This double-acting piston drives a gripper's rack, 5,000 a year, at up to 8 bar and 60 °C. It slides 6.42 mm either way from the middle of a 16 mm bore whose floors are 55.5 mm apart, with a 1 mm buffer head at each end; each buffer has a 5.9 mm stem and a 6.7 mm barb lying 2 to 3.2 mm below the piston's end. At the piston's middle a steel blade, 7.4 mm across and 3.2 mm along the bore, tapered 0.5°, enters from above and ends 6.3 mm below the axis. It takes 161 N, applied 14.8 mm above the axis. The blade's slot opens the bore for 8.3 mm either side of its middle, and two 16 x 10 x 2.55 mm cup seals must never reach it in use. Two 3 x 4 mm rod magnets must face switches at both sides, away from the steel.

Acetal slides well on a greased bore, and moulding forms the socket, ribs and magnet troughs together. The lathe then cuts the seal grooves and end lands, because a parting line under a seal would leak.

The bore's floors, the stroke and the buffers leave a length of 40.7 mm. The lands are 15.8 mm, which leaves room for swelling. Each groove is 10 mm in diameter and 3 mm wide and starts 15.7 mm from the middle. At the end of the stroke it is still 9.3 mm from the bore's middle, past the slot.

The blade's socket is 0.08 mm tight, in a boss with walls of about 2 mm. With no outside support it sees 161 / (7.2 × 13.3) on its mean size plus the moment's 10.7 MPa, about 12 MPa.

A 6 mm core from each end, tapered 1°, leaves a wall of 1.8 to 2 mm in the waist, but only 1.1 mm under the magnet troughs, and takes the buffer's stem; a groove inside holds the barb. The magnets lie 8.5 mm from the blade's axis, under staked rims.

The part in FreeCAD (millimetres):

```python
"""Piston."""

import math
import FreeCAD as App
import Part
from FreeCAD import Vector

DRAFT_OUT = 0.5
DRAFT_IN = 1
EDGE_BREAK = 0.3
AXIS_Z = 10.5
SLIDEWAY_Z = 20
RACK_RELIEF_H = 0.5
WEB_W = 7.4
WEB_T = 3.2
WEB_CORNER_R = 0.6
WEB_TIP_Z = 6.3  # below the piston's axis, where it stops on the socket's floor
WEB_TIP_W = 3.4
WEB_TIP_ANGLE = 30
WEB_PRESS = 0.08  # at 8 bar the web presses its socket with 8 MPa when the jaws are parallel, as the rack's foot then takes part of the moment on its slideway
PISTON_L = 40.7
PISTON_D = 15.8  # the lands at both noses; damp and 60 C swell them to 15.89
LAND_EDGE = 0.2
PISTON_FLANGE_D = 15.5  # behind the seals, clear of the bore
PISTON_FLANGE_T = 2.4
PISTON_WAIST_D = 9.4
PISTON_CORE_D = 6
PISTON_CORE_DEPTH = 15.8
PISTON_BOSS_W = 11.6
PISTON_BOSS_L = 7.6
PISTON_RIB_T = 1.6
PISTON_RIB_D = 15.4
GROOVE_D = 10  # for a 16 x 10 x 2.55 cup seal
GROOVE_W = 3
GROOVE_Y = 15.7
MAGNET_D = 3  # rods, poled along the stroke: 10 mT at the switch, above 2.8 mT over one stretch of 7 mm
MAGNET_L = 4
MAGNET_X = 5.4
MAGNET_Y = 8.5  # away from the steel web
MAGNET_WALL = 1.4
MAGNET_PLAY = 0.1
STAKE_RIM = 0.6  # a hot punch turns this much of each pocket's rim over its magnet
STAKE_LIP = 0.6
STAKE_LIP_T = 0.4
BARB_GROOVE_D = 6.8
BARB_GROOVE_DEPTH = 2
BARB_GROOVE_W = 1.3
ORIGIN = Vector(0, 0, 0)
X, Y, Z = Vector(1, 0, 0), Vector(0, 1, 0), Vector(0, 0, 1)
FACING_X = App.Rotation(Y, Z, X, "ZXY")  # length along y, width along z, height along x


def tan(degrees):
    return math.tan(math.radians(degrees))


def rectangle(length, width, corner_r=0, z=0):
    """A centred rectangular wire at height z, with round corners if corner_r is given."""
    x, y = length / 2 - corner_r, width / 2 - corner_r
    corners = [Vector(x, y, z), Vector(-x, y, z), Vector(-x, -y, z), Vector(x, -y, z)]
    if not corner_r:
        return Part.makePolygon(corners + corners[:1])
    arcs = [Part.makeCircle(corner_r, c, Z, 90 * i, 90 * i + 90) for i, c in enumerate(corners)]
    edges = []
    for arc, following in zip(arcs, arcs[1:] + arcs[:1]):
        edges += [arc, Part.makeLine(arc.Vertexes[-1].Point, following.Vertexes[0].Point)]
    return Part.Wire(edges)


def drafted(length, width, corner_r, height, angle):
    """A rectangular block on the XY plane with the sides leaning in."""
    lean = height * tan(angle)
    top = rectangle(length - 2 * lean, width - 2 * lean, max(corner_r - lean, 0), height)
    return Part.makeLoft([rectangle(length, width, corner_r), top], True, True)


def core_pin(d, length, angle, tip_r):
    """A tapered pin that stands on the XY plane, d across at its root."""
    pin = Part.makeCone(d / 2, d / 2 - length * tan(angle), length)
    return pin.makeFillet(tip_r, [e for e in pin.Edges if e.CenterOfMass.z > length - 0.01])


def both_sides(shape):
    """The shape and its copy turned half round the piston's axis."""
    return [shape, shape.rotated(ORIGIN, Y, 180)]


def flipped(point):
    return Vector(point.x, -point.y, point.z)


def piston_outside():
    """A spool with a seal groove and a land at each end; its waist has ribs, a boss for the web and two for the magnets."""
    nose, flange = PISTON_L / 2, GROOVE_Y - PISTON_FLANGE_T
    r, rim, floor = PISTON_D / 2, PISTON_FLANGE_D / 2, GROOVE_D / 2
    near, far = GROOVE_Y, GROOVE_Y + GROOVE_W
    half = [(PISTON_WAIST_D / 2, flange - 0.3), (rim - EDGE_BREAK, flange), (rim, flange + EDGE_BREAK), (rim, near), (floor, near),
            (floor, far), (r - LAND_EDGE / 2, far), (r, far + LAND_EDGE), (r, nose - EDGE_BREAK), (r - EDGE_BREAK, nose), (0, nose)]

    socket_boss = drafted(PISTON_BOSS_L, PISTON_D + 1, 0, PISTON_BOSS_W / 2, DRAFT_IN)
    socket_boss.Placement = App.Placement(ORIGIN, FACING_X)
    magnet_boss = drafted(MAGNET_L + 2 * MAGNET_WALL, MAGNET_D + 2 * MAGNET_WALL, 1, PISTON_D / 2, DRAFT_OUT)
    magnet_boss.Placement = App.Placement(Vector(0, MAGNET_Y, 0), FACING_X)

    t, reach = PISTON_RIB_T / 2, flange + 0.5
    upright_rib = Part.makeBox(PISTON_RIB_T, 2 * reach, PISTON_D, Vector(-t, -reach, -PISTON_D / 2))
    section = [(-r, -t), (0, -t - r * tan(DRAFT_IN)), (r, -t), (r, t), (0, t + r * tan(DRAFT_IN)), (-r, t), (-r, -t)]
    flat_rib = Part.Face(Part.makePolygon([Vector(x, -reach, z) for x, z in section])).extrude(Vector(0, 2 * reach, 0))

    waist = upright_rib.multiFuse([flat_rib] + both_sides(socket_boss) + both_sides(magnet_boss))
    envelope = Part.makeCylinder(PISTON_RIB_D / 2, PISTON_L, Vector(0, -PISTON_L / 2, 0), Y)
    envelope.rotate(ORIGIN, Y, 30)  # keeps the cylinder's seam clear of the ribs and bosses
    waist = waist.common(envelope).removeSplitter()

    # the waist runs into each flange with a fillet
    fillet_r = 0.8
    points = [Vector(x, y, 0) for x, y in half]
    corner = points[0]
    along_waist = Vector(0, -1, 0)
    along_flange = (points[1] - corner).normalize()
    half_angle = along_flange.getAngle(along_waist) / 2
    setback = fillet_r / math.tan(half_angle)
    start, end = corner + along_waist * setback, corner + along_flange * setback
    middle = corner + (along_waist + along_flange).normalize() * (fillet_r / math.sin(half_angle) - fillet_r)

    upper = [end] + points[1:]
    lower = [flipped(p) for p in reversed(upper)]
    edges = Part.makePolygon(lower).Edges
    edges += [
        Part.Arc(lower[-1], flipped(middle), flipped(start)).toShape(),
        Part.makeLine(flipped(start), start),
        Part.Arc(start, middle, end).toShape(),
    ]
    edges += Part.makePolygon(upper + lower[:1]).Edges
    spool = Part.Face(Part.Wire(edges)).revolve(ORIGIN, Y, 360)
    return spool.fuse(waist).removeSplitter()


def piston_cores():
    cores = []
    for side in (1, -1):
        pin = core_pin(PISTON_CORE_D, PISTON_CORE_DEPTH, DRAFT_IN, tip_r=1)
        pin.Placement = App.Placement(Vector(0, side * PISTON_L / 2, 0), App.Rotation(Z, Vector(0, -side, 0)))
        cores.append(pin)
    return cores


def magnet_pockets():
    """A trough in each side, in which the rod lies along the stroke."""
    d, length = MAGNET_D + MAGNET_PLAY, MAGNET_L + MAGNET_PLAY
    x, y = MAGNET_X + MAGNET_PLAY / 2, MAGNET_Y - length / 2
    top, bottom = Vector(x, y, d / 2), Vector(x, y, -d / 2)
    out = Vector(PISTON_D / 2, 0, 0)
    section = Part.Wire([
        Part.Arc(top, Vector(x - d / 2, y, 0), bottom).toShape(),
        Part.makeLine(bottom, bottom + out),
        Part.makeLine(bottom + out, top + out),
        Part.makeLine(top + out, top),
    ])
    return both_sides(Part.Face(section).extrude(Vector(0, length, 0)))


def web(undersize=0):
    """The rack's web, about the piston's axis: a tapered blade with a bevelled tip."""
    root_z = SLIDEWAY_Z + RACK_RELIEF_H - AXIS_Z
    blade = drafted(WEB_W - undersize, WEB_T - undersize, WEB_CORNER_R - undersize / 2, root_z + WEB_TIP_Z, DRAFT_OUT)
    blade.Placement = App.Placement(Vector(0, 0, root_z), App.Rotation(X, 180))
    tip, edge = WEB_TIP_W / 2, WEB_W / 2 + 1
    bevel_z = -WEB_TIP_Z + (edge - tip) * tan(WEB_TIP_ANGLE)
    outline = [(-tip, -WEB_TIP_Z), (tip, -WEB_TIP_Z), (edge, bevel_z), (edge, root_z + 1),
               (-edge, root_z + 1), (-edge, bevel_z), (-tip, -WEB_TIP_Z)]
    bevels = Part.Face(Part.makePolygon([Vector(x, -WEB_T, z) for x, z in outline])).extrude(Vector(0, 2 * WEB_T, 0))
    return blade.common(bevels)


def piston_blank():
    part = piston_outside()
    tools = piston_cores() + magnet_pockets() + [web(WEB_PRESS)]
    for side in (1, -1):  # grooves for the buffers' barbs
        tools.append(Part.makeCylinder(BARB_GROOVE_D / 2, BARB_GROOVE_W,
                                       Vector(0, side * (PISTON_L / 2 - BARB_GROOVE_DEPTH), 0), Vector(0, -side, 0)))
    for tool in tools:
        part = part.cut(tool)
    return part.removeSplitter()


def make_piston():
    """As staked over its two magnets."""
    part = piston_blank()
    rim = Part.Face(rectangle(MAGNET_L + 2 * STAKE_RIM, MAGNET_D + 2 * STAKE_RIM, STAKE_RIM))
    opening = Part.Face(rectangle(MAGNET_L - 2 * STAKE_LIP, MAGNET_D - 2 * STAKE_LIP, STAKE_LIP / 2))
    punch = rim.extrude(Vector(0, 0, 1))
    lip = rim.extrude(Vector(0, 0, STAKE_LIP_T)).cut(opening.extrude(Vector(0, 0, STAKE_LIP_T)))
    seat = App.Placement(Vector(MAGNET_X + MAGNET_D / 2, MAGNET_Y, 0), FACING_X)
    punch.Placement = seat
    lip.Placement = seat
    for punched, turned in zip(both_sides(punch), both_sides(lip)):
        part = part.cut(punched).fuse(turned)
    return part.removeSplitter()


result = make_piston()
Part.show(result)
```
